In a syringe pump this slider couples the pusher to its feed screw and lets go when a thumb moves it 2.5 mm; the screw has a 7.9 mm crest, 1 mm lead and a 0.85 mm deep thread with 5° flanks, and pushes with 220 N, or an estimated 630 N at a stall. The slider lies in a 12 mm bore that crosses the screw at right angles, and distances along it count from the screw's axis towards the thumb: a spring of 10.5 mm diameter presses on it at -10, a fixed 2.8 mm pin parallel to the screw reaches in at 16 to within 4 mm of the slider's axis, a 6 mm guide rod, also parallel to the screw, crosses at 30 between bushes whose ends are 6 mm either side of that axis, a stop with a 9 mm hole meets it at 37.5, and an M5 button joins it beyond. It runs in grease, is a wearing part, and 1,500 a year go into new pumps.

Phosphor bronze runs well on a stainless or steel screw and wears first, as a replaceable part should. The body is turned to 11.95 mm, then threaded across and milled.

Only the spring's side is threaded. On the other side a relief 8.6 mm wide gives the screw room when the slider is pressed. About 9.2 mm of arc, 0.53 mm of flank and 11 turns carry the thrust: 220 / 54 mm² = 4.1 MPa, and 12 MPa at a stall. Flanks of 5° keep the force that opens the nut to at most 220 × tan 5° = 19 N while the screw turns.

A slot 6.6 mm wide lets the guide rod through in both positions. There the body narrows to 10.5 mm, which leaves 0.75 mm to each bush. A groove 2.9 mm wide runs on the pin and keeps the thread square to the screw.

The shoulder at 37.5 mm meets the stop, so the spring's force stays off the thread. An M5 stud takes the button.

The part in FreeCAD (millimetres):

```python
"""Half nut. It lies across the screw, which runs along x, and is threaded on the spring's side only."""

import math
import FreeCAD as App
import Part
from FreeCAD import Vector


def tan(degrees):
    return math.tan(math.radians(degrees))


PITCH = {2: 0.4, 2.5: 0.45, 3: 0.5, 4: 0.7, 5: 0.8, 6: 1}  # ISO metric coarse threads
LEAD_IN = 0.3
ROD_Y = 30
SCREW_D = 8
LEAD = 1
THREAD_DEPTH, THREAD_ANGLE, THREAD_ROOT, ROOT_ROOM = 0.85, 10, 0.45, 0.1
CREST_ANGLE, CREST_LAND, CREST_PLAY = 90, 0.2, 0.1
CREST_D = SCREW_D - CREST_PLAY
RELIEF_W = 1.5
NUT_D, NUT_PLAY, NUT_BACK, NUT_FRONT, NUT_STUD_L = 12, 0.05, 10, 37.5, 6.5
NUT_WAIST_FROM = 25
NUT_WAIST_D = 10.5
NUT_ROOT_D = CREST_D + 2 * ROOT_ROOM
NUT_CORE_D = NUT_ROOT_D - 2 * THREAD_DEPTH
RELEASE = 2.5
NUT_RELIEF_D, NUT_RELIEF_FROM, ROD_SLOT_W = 8.6, 1.6, 6.6
KEEPER_Y = 16
DOG_SLOT_W = 2.9
DOG_FLOOR = 3.6
DOG_SPARE = 0.3


def turned(*profile):
    """The half section of a round piece, from (radius, z) corners."""
    points = [Vector(r, 0, z) for r, z in profile]
    return Part.Face(Part.makePolygon(points + points[:1]))


def stud_profile(d, start, length, relief, pitch=None):
    """A threaded stud with a relief at its shoulder, from z = start up."""
    root = d / 2 - 0.7 * (pitch or PITCH[d])
    return [(root, start), (root, start + relief), (d / 2, start + relief), (d / 2, start + length - 0.5), (d / 2 - 0.5, start + length), (0, start + length)]


def thread_turn(root_r, way):
    """One right-hand turn of the feed thread's groove, starting on +x at z = 0; way is 1 if it opens outward."""
    root, mouth, flank, bevel = THREAD_ROOT / 2, (LEAD - CREST_LAND) / 2, tan(THREAD_ANGLE / 2), tan(CREST_ANGLE / 2)
    knee = (root + THREAD_DEPTH * bevel - mouth) / (bevel - flank)
    lip = mouth + 0.01 * bevel
    side = [(root_r + way * height, z) for height, z in ((0, root), (knee, root + knee * flank), (THREAD_DEPTH + 0.01, lip), (THREAD_DEPTH + 0.1, lip))]
    section = turned(*[(r, -z) for r, z in side], *side[::-1]).OuterWire
    path = Part.Wire(Part.makeHelix(LEAD, LEAD, root_r))
    return path.makePipeShell([section], True, True)


NUT_SLOTS = [(NUT_RELIEF_FROM, RELEASE + 0.1, NUT_RELIEF_D), (ROD_Y, ROD_Y + RELEASE, ROD_SLOT_W)]
DOG_SLOT = (KEEPER_Y - DOG_SPARE, KEEPER_Y + RELEASE + DOG_SPARE, DOG_SLOT_W)


def nut_slot(first, last, width, x):
    """The face of a slot along z, in the plane across the screw at x."""
    r = width / 2
    return Part.Face(Part.Wire([
        Part.Arc(Vector(x, -r, last), Vector(x, 0, last + r), Vector(x, r, last)).toShape(),
        Part.LineSegment(Vector(x, r, last), Vector(x, r, first)).toShape(),
        Part.Arc(Vector(x, r, first), Vector(x, 0, first - r), Vector(x, -r, first)).toShape(),
        Part.LineSegment(Vector(x, -r, first), Vector(x, -r, last)).toShape(),
    ]))


def half_nut_profile():
    """From the button's shoulder to the spring's end."""
    r, waist = (NUT_D - NUT_PLAY) / 2, NUT_WAIST_D / 2
    return [(waist - LEAD_IN, NUT_FRONT), (waist, NUT_FRONT - LEAD_IN), (waist, NUT_WAIST_FROM), (r, NUT_WAIST_FROM + waist - r),
            (r, LEAD_IN - NUT_BACK), (r - LEAD_IN, -NUT_BACK)]


stud = stud_profile(5, NUT_FRONT, NUT_STUD_L, RELIEF_W)
nut = turned(*stud[::-1], *half_nut_profile(), (0, -NUT_BACK)).revolve(Vector(0, 0, 0), Vector(0, 0, 1), 360)

core = Part.makeCylinder(NUT_CORE_D / 2, 2 * NUT_D, Vector(-NUT_D, 0, 0), Vector(1, 0, 0))
slots = [nut_slot(*slot, -NUT_D).extrude(Vector(2 * NUT_D, 0, 0)) for slot in NUT_SLOTS]
dog_slot = nut_slot(*DOG_SLOT, -DOG_FLOOR).extrude(Vector(-NUT_D, 0, 0))
nut = nut.cut([core, *slots, dog_slot]).removeSplitter()

# The thread's axis lies along x, and each turn starts on +y
along_screw = App.Rotation(Vector(1, 1, 1), 120)
turn = thread_turn(NUT_ROOT_D / 2, -1)
turns = [turn.transformed(App.Placement(Vector(x - LEAD / 2, 0, 0), along_screw).toMatrix())
         for x in range(-NUT_D // 2, NUT_D // 2 + LEAD, LEAD)]
nut = nut.cut(turns).removeSplitter()

result = nut
Part.show(result)
```
